We need the landing face for a docking seal on a street sweeper. Litter leaves the brush chamber downward through an inlet in the top of a lifting hopper, and a foam seal closes the joint.

Measure in the plane of the joint, from the hopper's front lip rearward and from the centreline. The inlet runs from 22 to 142 mm behind the lip and is 530 wide. The foam is 15 mm thick, is bonded to your underside, and is squeezed to 10 by the hopper. It covers 265 to 304 mm from the centreline on each side, and 140 to 161 mm behind the lip. The chamber's side walls stand 345 mm from the centreline, and its front wall comes down 144 to 147 mm behind the lip. At the lip the opening runs on into the hopper's mouth, which has its own seal. The chamber's rear wall carries that seal and stands on both sides of the mouth, from 280 mm from the centreline outward. It leans: its face is 5.7 mm ahead of the lip at your upper face, and 7.1 mm at your underside.

The foam presses with about 10 kPa. Wet grit passes through. 100 a year.

The seal needs a flat face on three sides only, because the fourth side opens into the mouth. So the part is a U, cut from 3 mm S235 sheet by laser, with no bends, and powder coated after welding.

Its legs start at 265 mm from the centreline, level with the inlet's edges, and run out to the chamber walls at 345. That makes them 80 mm wide. The foam needs only the inner 39 mm; the rest closes the space between hopper and wall, where litter would otherwise escape.

The cross band lies from 140 to 161 mm behind the lip. It is 21 mm wide, the same as the foam, and the front wall lands on it at 144 to 147, so the weld stays on the upper face and the foam's side stays flat.

The legs end 5.7 mm ahead of the lip, where their upper edges meet the rear wall and are welded to it. At 10 kPa the load is small, and 3 mm suits welding to the chamber's walls.

The model, in CadQuery:

```python
"""Hood flange."""

import cadquery as cq

SHEET_T = 3
CHAMBER_Y = 345
INLET = (22, 142, 530)


def horseshoe(foot, crotch, tips, outer, inner, t):
    """A U that opens toward its tips, from its half widths."""
    half = [(foot, outer), (tips, outer), (tips, inner), (crotch, inner)]
    return (
        cq.Workplane("XY")
        .polyline([*half, *[(x, -y) for x, y in half[::-1]]])
        .close()
        .extrude(t)
        .edges("|Z and (not <X)")
        .fillet(4)
        .edges("|Z and <X")
        .fillet(2)
    )


t = SHEET_T
half = CHAMBER_Y

result = horseshoe(INLET[1] + 19, INLET[1] - 2, -5.7, half, INLET[2] / 2, t)
```
